Core of a bayonet fibre plug; z from its nose face toward the cable.

- Ferrule: 2.499 mm, pressed in, rear end at z 4.8.
- Port: takes a 5.3 nose and a key 1.0 wide, reaching 3.4 from the axis; its 7.0 barrel ends at z 5.6.
- Spring: 4.8 inside, 6.0 outside, from z 6.5 back to the nut.
- Nut: a flange with a 4.2 hole at z 15.3 to 16.0. It slides 4.3 forward, then must stop.
- Clip: 0.6 thick, for a 3.2 groove, behind the nut.
- Boot: 4.0 bore from z 16.7, its 3.4 lip at z 17.7 to 18.8.
- Crimp ring: 3.2 bore over yarn, z 19.3 to 24.3, against a 4.0 shoulder.
- Fibre: 0.9 buffer, loose.

Cable load at z 24.3: 50 N straight, 23 N sideways. 200,000 a year; cost matters.

With its key the body needs 6.8 mm bar, and turning would make chips of about two thirds of it. I die cast it in zinc instead, with the key and all grooves in the die. It is tumbled and plated. Then the 1.5 mm bore and the 2.485 mm ferrule seat are cut in one chucking, so plating cannot spoil the 0.014 mm press fit. Cored leads at both ends leave about 14 mm to drill from solid.

The nose runs to z 5.9, clear of the barrel. A 6.0 mm collar carries the spring. The shank inside it is 4.6 mm and drops to 4.0 at z 11.0, and that shoulder stops the nut after 4.3 mm.

Three shallow cast grooves round the post hold the yarn, so no knurling is needed. The clip's groove is the weakest section sideways: 23 N x 8.3 mm over 3.06 mm³ is 62 MPa, well within zinc's strength.

The part in CadQuery (millimetres):

```python
"""ST body."""

from math import radians, tan
import cadquery as cq

CORE_SLOPE = tan(radians(2))
BREAK = 0.2  # on edges
SEAT_D, SEAT_DRILL, SEAT_STEP = 2.485, 2.35, 0.1  # press fit on a flat floor; the reamer ends within the ferrule's chamfer
LEAD, LEAD_SLOPE = 0.15, tan(radians(30))  # entry cones of press fits
LIP_D, LIP_L, COLLAR_L = 3.4, 1.1, 0.5
POST_D, POST_L = 3.2, 5.0  # the yarn lies in its grooves
RING_Z = LIP_L + COLLAR_L
TAIL_L = RING_Z + POST_L
RING_WALL = 0.4
RING_D = POST_D + 2 * RING_WALL
ST_FERRULE_L, ST_PROUD, ST_STROKE = 12.7, 7.9, 4.3  # the stroke locks on pins 10.5 to 11.7 from the optical plane
ST_SEAT = ST_FERRULE_L - ST_PROUD
ST_NOSE_D, ST_NOSE_L, ST_NOSE_CHAMFER = 5.3, 5.9, 0.5  # room for a barrel that ends 2.2 past its pins
ST_KEY_W, ST_KEY_R, ST_KEY_Z, ST_KEY_L = 1.0, 3.4, 0.7, 2.4
ST_COLLAR_D, ST_SPRING_Z, ST_SHANK_D, ST_SHAFT_D, ST_BORE = 6.0, 6.5, 4.6, 4.0, 1.5
ST_SPRING = dict(wire=0.6, outer=6.0, active_coils=3.5, free_length=11.0, fitted_length=8.8)  # preset
NUT_SEAT_Z, NUT_FLANGE = ST_SPRING_Z + ST_SPRING["fitted_length"], 0.7
CLIP_GROOVE = 3.2
GROOVE_W = 0.7
ST_LAND = 1.0
CLIP_Z = NUT_SEAT_Z + NUT_FLANGE
ST_STOP_Z = NUT_SEAT_Z - ST_STROKE
ST_BOOT_Z = CLIP_Z + GROOVE_W
ST_TAIL_Z = ST_BOOT_Z + ST_LAND
ST_L = ST_TAIL_Z + TAIL_L
ST_CORED, POST_GROOVES, POST_GROOVE_DEPTH = 5.2, 3, 0.15  # the post's cored hole and cast grooves


def seat_outline(depth, bore):
    """From the bore to the mouth of a ferrule's seat."""
    return [(bore / 2, depth), (SEAT_DRILL / 2, depth), (SEAT_DRILL / 2, depth - SEAT_STEP), (SEAT_D / 2, depth - SEAT_STEP),
            (SEAT_D / 2, LEAD / LEAD_SLOPE), (SEAT_D / 2 + LEAD, 0)]


def tail_outline(z):
    """Groove, collar and post, from z to the axis at the plug's end."""
    lip, collar, post, end = LIP_D / 2, RING_D / 2, POST_D / 2, z + TAIL_L
    return [(lip, z), (lip, z + LIP_L), (collar, z + LIP_L), (collar, z + RING_Z), (post, z + RING_Z), (post, end - BREAK), (post - BREAK, end), (0, end)]


nose, collar, shank, shaft, groove = ST_NOSE_D / 2, ST_COLLAR_D / 2, ST_SHANK_D / 2, ST_SHAFT_D / 2, CLIP_GROOVE / 2
body = (
    cq.Workplane("XZ")
    .polyline([(0, 0), (nose - ST_NOSE_CHAMFER, 0), (nose, ST_NOSE_CHAMFER), (nose, ST_NOSE_L), (collar, ST_NOSE_L), (collar, ST_SPRING_Z),
               (shank, ST_SPRING_Z), (shank, ST_STOP_Z), (shaft, ST_STOP_Z), (shaft, CLIP_Z), (groove, CLIP_Z), (groove, ST_BOOT_Z),
               (shaft, ST_BOOT_Z), (shaft, ST_TAIL_Z), *tail_outline(ST_TAIL_Z)])
    .close()
    .revolve(360, (0, 0, 0), (0, 1, 0))
)

groove_pitch = POST_L / (POST_GROOVES + 1)
post_grooves = (
    cq.Workplane("XZ")
    .pushPoints([(POST_D / 2 + POST_GROOVE_DEPTH, ST_L - (i + 1) * groove_pitch) for i in range(POST_GROOVES)])
    .circle(2 * POST_GROOVE_DEPTH)
    .revolve(360, (0, 0, 0), (0, 1, 0))
)

key = (
    cq.Workplane("XZ", origin=(0, ST_KEY_R, ST_KEY_Z + ST_KEY_L / 2))
    .slot2D(ST_KEY_L, ST_KEY_W, 90)
    .extrude(ST_KEY_R - nose + BREAK)
)

# ferrule seat, bore and the post's tapered cored hole
bore = (
    cq.Workplane("XZ")
    .polyline([(0, 0), (0, ST_L), (ST_BORE / 2 + ST_CORED * CORE_SLOPE, ST_L), (ST_BORE / 2, ST_L - ST_CORED),
               *seat_outline(ST_SEAT, ST_BORE)])
    .close()
    .revolve(360, (0, 0, 0), (0, 1, 0))
)

result = body.cut(post_grooves).union(key).cut(bore)
```
